A curtain robot is started by a finger on this cap, which works a push switch inside. Zero is the flat seat behind the face wall: the wall's hole, 8.3 mm across, runs 2.4 mm outward, and a plate with a 3.2 mm hole lies 1.8 mm inward. The switch's plunger, 2 mm across, starts 3.3 mm inward, moves 0.25 mm and needs 2.6 N. A return spring of 4.8 mm outside and 4.2 mm inside diameter stands on the plate and needs 2.8 mm of length. The cap must not touch the switch at rest. It should match the white PC-ABS case; 100,000 are made a year.

Moulding the cap in the case's own PC-ABS gives the same colour and surface. It is 8 mm across, with 0.15 mm a side in its hole, and its front lies 0.05 mm below the face with a 0.4 mm rounded rim.

A 10 mm flange, 0.9 mm thick, stops it at the seat. That leaves 0.9 mm to the plate, more than the 0.55 mm it travels: 0.3 mm of free way and the switch's 0.25 mm.

A central stem passes through the plate's hole and ends 3 mm inward, which sets the free way. It tapers from 2.4 to 2.2 mm for draft. The ring-shaped hollow round it reaches 1 mm outward of the seat, so the spring gets its 2.8 mm, and the hollow's outer wall keeps it centred with about 0.3 mm a side. The hollow also leaves walls of 1.2 to 1.35 mm beside and above it, which limits sink marks on the outer part of the face. A solid stem would be 2.4 mm thick where it meets the 1.35 mm face, and the middle of the face would be likely to show a sink mark beside the smooth case. So the stem is cored from its end with a hole 4 mm deep that tapers from 1 to 0.8 mm. That leaves it walls of 0.6 to 0.8 mm, at most 60% of the face's, and its end still presses the plunger as a ring.

CAD program (OpenSCAD, mm):

```openscad
// Button cap.

$fn = 96;

FRONT = -25.0;
BUTTON_D = 8;
PAD_X = -22.6;  // flat seats inside the front wall
BOARD_FRONT = -16.8;
SWITCH_HEIGHT = 2.5;
BUTTON_GAP = 0.3;  // the cap's way to the switch
BUTTON_HOLLOW = -23.6;  // the seat of its spring

PROUD = PAD_X - FRONT;  // from that seat to the front face

r = BUTTON_D / 2;
tip = PAD_X - (BOARD_FRONT - SWITCH_HEIGHT - BUTTON_GAP);
hollow = PAD_X - BUTTON_HOLLOW;
top = PROUD - 0.05;
rounding = 0.4;  // of the face's rim

// A round piece about z, from its radii and heights.
module turned(profile) {
    rotate_extrude() polygon(profile);
}

// the stem is cored as deep as the hollow round it, so that it doesn't sink the face
turned(concat(
    [[0.5, tip], [1.1, tip], [1.2, hollow], [r - 1.3, hollow], [r - 1.2, -0.9],
     [r + 1, -0.9], [r + 1, 0], [r, 0]],
    [for (i = [0:24]) let (a = i * 90 / 24)
        [r - rounding + rounding * cos(a), top - rounding + rounding * sin(a)]],
    [[0, top], [0, hollow], [0.4, hollow]]
));
```
